An instrument's bare metal front needs a dark, even face that also hides its fastener heads.

- It sticks to a flat panel, 282.5 x 82 mm, which sits 10 mm inside the case's front edge.
- From the panel's centre, x right and y up: flush heads to hide at (±130,±22), (26,−6.5) and (116,−6.5) mm.
- Seven 5 mm lamps pass through at x 26 to 116 mm, pitch 15, y −23.5. Their holes in the panel are 6.6 mm and should be masked as far as the lamps allow.
- The lamps' tips reach 0.6 mm past the panel's face and must not be buried.
- Wiped by hand, indoors, 10 to 40 °C.
- 3,000 pieces a year.

Black self-adhesive polyester film covers the heads and stands wiping. At 0.25 mm it leaves the lamps' tips 0.35 mm proud.

The outline is 281.5 x 81 mm, set back 0.5 mm from each edge of the panel. A film cut to the panel's own size would overhang with the slightest error in laying, and an overhanging edge lifts. The corners have a 0.5 mm radius.

Each lamp window is 5.8 mm. That leaves 0.4 mm round a 5 mm lamp and reaches 0.4 mm into the panel's hole all round, so its bare edge is hidden. Between windows 9.2 mm of film remains, ample for a steel-rule die, which cuts outline and holes in one stroke and so keeps them in register.

CAD program (CadQuery, mm):

```python
"""Front overlay."""

import cadquery as cq

CASE_H = 88
WALL = 2.5
SHEET_PLAY = 0.5
FOOT_H = 3.5
MID_Z = FOOT_H + CASE_H / 2
PANEL_W, PANEL_H = 282.5, CASE_H - 2 * (WALL + SHEET_PLAY)
OVERLAY_T = 0.25
OVERLAY_R = 0.5
OVERLAY_W, OVERLAY_H = PANEL_W - 2 * SHEET_PLAY, PANEL_H - 2 * SHEET_PLAY
LAMP_X, LAMP_Z, LAMP_PITCH = 71, 24, 15
LAMP_WINDOW = 5.8
LAMP_XS = [(k - 3) * LAMP_PITCH for k in range(7)]
LAMPS = [(LAMP_X + x, LAMP_Z) for x in LAMP_XS]
LAMP_HOLES = [(x, z - MID_Z) for x, z in LAMPS]

overlay = (
    cq.Workplane("XY")
    .rect(OVERLAY_W, OVERLAY_H)
    .extrude(OVERLAY_T)
    .edges("|Z")
    .fillet(OVERLAY_R)
)
overlay = overlay.cut(
    cq.Workplane("XY")
    .pushPoints(LAMP_HOLES)
    .circle(LAMP_WINDOW / 2)
    .extrude(OVERLAY_T)
)

result = overlay
```
